To notice a stair in time, a delivery robot has two small distance sensors that look down at the floor ahead, one at each side; this part holds one. The sensor measures 28 by 12 by 10 mm, weighs 5 g, and has two M3 threads in its back, 16 mm apart. It must look 37 degrees below level. The middle of its front face belongs 2 mm above a horizontal plate and 26 mm ahead of two M4 threads in that plate, which are also 16 mm apart. A window in the plate, 32 mm wide, begins 18 mm ahead of the threads and must stay free. Dry, inside the covers; 4,000 a year.

The angle is the whole task: 5 g load nothing. A strip of 1.5 mm 5052, cut by laser and bent once, gives it.

The foot lies on the plate and the upright leans forward, 37 degrees from the vertical, so a sensor screwed flat against it looks down by the same angle. The bend lies about 6 mm behind the window, and only the sensor's lower edge dips into the opening.

The strip is 28 mm wide, like the sensor, and no higher than the sensor's back. Two 3.4 mm holes take its screws, and two of 4.5 mm those of the foot.

The part is symmetrical about its middle, so the same piece serves at either side.

CAD program (FreeCAD, mm):

```python
"""Drop sensor bracket. Tilts a drop sensor over its window in the upper plate. Its x runs toward the rear.

x starts at the robot's drive axle and z at the floor: the plate's top lies at z = 188, and its two M4 threads at x = -166.
"""

import FreeCAD as App
import Part
from FreeCAD import Vector
from math import cos, radians, sin, tan

Y, Z = Vector(0, 1, 0), Vector(0, 0, 1)
SIDES = (1, -1)  # the robot's left and right
CLEAR = {3: 3.4, 4: 4.5, 5: 5.5, 6: 6.6, 10: 10.5}  # clearance holes
UPPER_Z = 184
UPPER_T = 4
UPPER_TOP = UPPER_Z + UPPER_T
DROP_AT = (-192, 190)
DROP_TILT = 37
DROP_SENSOR = (28, 12, 10)
DROP_PITCH = 16
DROP_SCREW_Y = -166
DROP_T = 1.5


def bent(line, t, width):
    """Sheet of thickness t, bent up at an inside radius t along a middle line of three (x, z) points; width lies evenly about y = 0."""
    start, corner, end = [Vector(x, -width / 2, z) for x, z in line]
    u, v = (corner - start).normalize(), (end - corner).normalize()
    half = u.getAngle(v) / 2
    back = 1.5 * t * tan(half)
    inward = (v - u).normalize()
    center = corner + inward * (1.5 * t / cos(half))
    edges, ends = [], []
    for off in (t / 2, -t / 2):
        a, p = start + u.cross(Y) * off, corner - u * back + u.cross(Y) * off
        q, b = corner + v * back + v.cross(Y) * off, end + v.cross(Y) * off
        middle = center - inward * (1.5 * t - off)
        edges += [Part.makeLine(a, p), Part.Arc(p, middle, q).toShape(), Part.makeLine(q, b)]
        ends.append((a, b))
    edges += [Part.makeLine(ends[0][k], ends[1][k]) for k in (0, 1)]
    wire = Part.Wire(Part.sortEdges(edges)[0])
    return Part.Face(wire).extrude(Y * width)


# The back of the drop sensor: the way it looks, and up along its back
DROP_LOOK = Vector(-cos(radians(DROP_TILT)), 0, -sin(radians(DROP_TILT)))
DROP_UP = Vector(-sin(radians(DROP_TILT)), 0, cos(radians(DROP_TILT)))
DROP = Vector(DROP_AT[0], 0, DROP_AT[1]) - DROP_LOOK * DROP_SENSOR[2]
DROP_TOP, DROP_Z = DROP + DROP_UP * (DROP_SENSOR[1] / 2) - DROP_LOOK * (DROP_T / 2), UPPER_TOP + DROP_T / 2
DROP_LINE = [(DROP_TOP.x, DROP_TOP.z), (DROP_TOP.x + (DROP_TOP.z - DROP_Z) * tan(radians(DROP_TILT)), DROP_Z), (DROP_SCREW_Y + 7, DROP_Z)]

bracket = bent(DROP_LINE, DROP_T, DROP_SENSOR[0])
holes = []
for side in SIDES:
    y = side * DROP_PITCH / 2
    holes.append(Part.makeCylinder(CLEAR[4] / 2, DROP_T + 2, Vector(DROP_SCREW_Y, y, UPPER_TOP - 1), Z))
    holes.append(Part.makeCylinder(CLEAR[3] / 2, DROP_T + 2, DROP + Y * y + DROP_LOOK, DROP_LOOK * -1))

result = bracket.cut(holes)
Part.show(result)
```
